Between a robot's motor stage and its output wheel runs a short shaft, which must take up the play in the output teeth by sliding along its axis. 3,000 a year.

Levels are measured from a hard pad's face at one end:

- roller bearing inner rings: bore 20 mm at 0.5 to 14.5, and bore 17 mm at 76.5 to 88.5;
- output wheel: module 2, 120 teeth, shift -0.4, 132 mm away, at 18.5 to 51.5; each flank leans 1°, its teeth thicken away from the pad and have standard thickness at 39.5;
- driven wheel: bore 20 mm with a 6 mm keyway, at 55.5 to 70.5;
- a spring, 8 mm across and 20 mm long when fitted, pushes the shaft off the pad through an 8 x 16 mm pin.

The shaft slides 0.5 mm towards the pad and 2.5 mm away. Torque: 55 N m lasting, 110 N m for moments. It runs in oil.

Twelve teeth cut into the shaft itself give 10:1 in the 132 mm available; a separate pinion would leave only 0.3 mm of wall round a 20 mm shaft. A profile shift of 0.4 avoids undercut.

The teeth mirror the wheel's taper: each flank leans 1°, and they are thickest near the pad. The spring pushes that end into mesh until both flanks bear. They run 41 mm, longer than the wheel, to cover the slide. Each flank is hobbed in its own pass, then case-hardened for contact.

An 8.2 mm hole, 35.5 mm deep, holds spring and pin inside the shaft, so they need no length of their own. At the root, 20.6 mm across, the peak bending of about 170 N m gives 170,000 / 837 = 203 MPa with the hole allowed for.

The driven wheel's seat is ground to 20.03 mm. That press alone holds more than 110 N m; the key is a second safeguard.

The part in CadQuery (millimetres):

```python
"""Main pinion shaft. The pad's face, from which the brief counts its levels, lies at z = 27.5; z points away from the pad."""

import math
import cadquery as cq


def polar(radius, angle):
    return (radius * math.cos(math.radians(angle)), radius * math.sin(math.radians(angle)))


class Gear:
    """topped: so many modules are turned off the tips."""

    def __init__(self, module, teeth, shift=0, topped=0):
        self.module, self.teeth, self.shift, self.topped = module, teeth, shift, topped

    @property
    def tip(self):
        return round(self.module * (self.teeth + 2 * (1 + self.shift - self.topped)), 2)

    def half_tooth(self, radius, backlash):
        """Half the angle that a tooth takes at this radius, in degrees."""
        pressure = math.radians(20)
        there = math.acos(min(self.module * self.teeth / 2 * math.cos(pressure) / radius, 1))
        thickness = math.pi / 2 + 2 * self.shift * math.tan(pressure) - backlash / self.module
        return math.degrees(thickness / self.teeth + math.tan(pressure) - pressure - math.tan(there) + there)


FLANK_LEAN, END_RELIEF = 1, 1  # a wedge tooth: degrees on each flank; so far from a wheel's thick end they fall back again, and no edge bears


def tooth_outline(gear, thinner, z):
    """Involute flanks as arcs, with a tooth on +x. The tips stand a little beyond the blank, which sets them."""
    root, top = gear.tip / 2 - (2.25 - gear.topped) * gear.module, gear.tip / 2 + 0.05
    foot = gear.module * gear.teeth / 2 * math.cos(math.radians(20))
    radii = [root] + [foot + (top - foot) * share for share in (0, 0.15, 0.35, 0.65, 1)]
    pitch = 360 / gear.teeth
    outline = cq.Workplane("XY", origin=(0, 0, z)).moveTo(*polar(root, gear.half_tooth(root, thinner) - pitch))
    for k in range(gear.teeth):
        up, down = [[polar(r, pitch * k + way * gear.half_tooth(r, thinner)) for r in radii] for way in (-1, 1)]
        outline = (
            outline.lineTo(*up[0])
            .lineTo(*up[1])
            .threePointArc(up[2], up[3])
            .threePointArc(up[4], up[5])
            .lineTo(*down[5])
            .threePointArc(down[4], down[3])
            .threePointArc(down[2], down[1])
            .lineTo(*down[0])
        )
    return outline.close().val()


PRESS = 0.03
STROKE_BACK = 0.5

pinion = Gear(2, 12, 0.4, 0.15)
start, teeth_from, first_from, shoulder, end = 28, 42, 83, 104, 116
wheel_from = 46
chamfer = 0.8

# Roller bearings have inner rings that are pressed on
front, first_bore, back = 20.01, 20, 17.01
first_seat = first_bore + PRESS
front_chamfer, back_chamfer, shoulder_chamfer = 0.5 + front / 100, 0.5 + back / 100, 0.75

# The half section; the turn puts the seam of its round faces between two teeth
result = (
    cq.Workplane("XZ")
    .polyline([
        (0, start),
        (front / 2 - front_chamfer, start),
        (front / 2, start + front_chamfer),
        (front / 2, teeth_from),
        (pinion.tip / 2 - chamfer, teeth_from),
        (pinion.tip / 2, teeth_from + chamfer),
        (pinion.tip / 2, first_from - chamfer),
        (pinion.tip / 2 - chamfer, first_from),
        (first_seat / 2, first_from),
        (first_seat / 2, shoulder - shoulder_chamfer),
        (first_seat / 2 - shoulder_chamfer, shoulder),
        (back / 2, shoulder),
        (back / 2, end - back_chamfer),
        (back / 2 - back_chamfer, end),
        (0, end),
    ])
    .close()
    .revolve(360, (0, 0), (0, 1))
    .rotate((0, 0, 0), (0, 0, 1), 180 / pinion.teeth)
)

# Key seat, DIN 6885 A
key_width, key_length, key_sunk = 6, 14, 3.5
key_middle = first_from + 0.5 + key_length / 2
key_seat = (
    cq.Workplane("YZ", origin=(first_bore / 2 - key_sunk, 0, key_middle))
    .slot2D(key_length, key_width, 90)
    .extrude(key_sunk + 1)
)
result = result.cut(key_seat, clean=False)

# Spring hole, flat-bottomed, with play
spring_outside, spring_fitted, plunger = 8, 20, 16
pad_level = start - STROKE_BACK
spring_hole = (
    cq.Workplane("XY", origin=(0, 0, start))
    .circle((spring_outside + 0.2) / 2)
    .extrude(pad_level + plunger + spring_fitted - start)
)
result = result.cut(spring_hole, clean=False)

# Teeth that have their standard thickness at this level, and grow towards -z up to their thickest place
thickest = wheel_from - END_RELIEF
level = thickest + 11 * pinion.module
low, high = teeth_from - 1, first_from + 1
sections = [
    tooth_outline(pinion, 2 * math.tan(math.radians(FLANK_LEAN)) * (thickest + abs(z - thickest) - level), z)
    for z in (low, thickest, high)
]
gaps = (
    cq.Workplane("XY", origin=(0, 0, low))
    .circle(pinion.tip)
    .extrude(high - low)
    .cut(cq.Workplane(obj=cq.Solid.makeLoft(sections, True)), clean=False)
)
result = result.cut(gaps, clean=False)
```
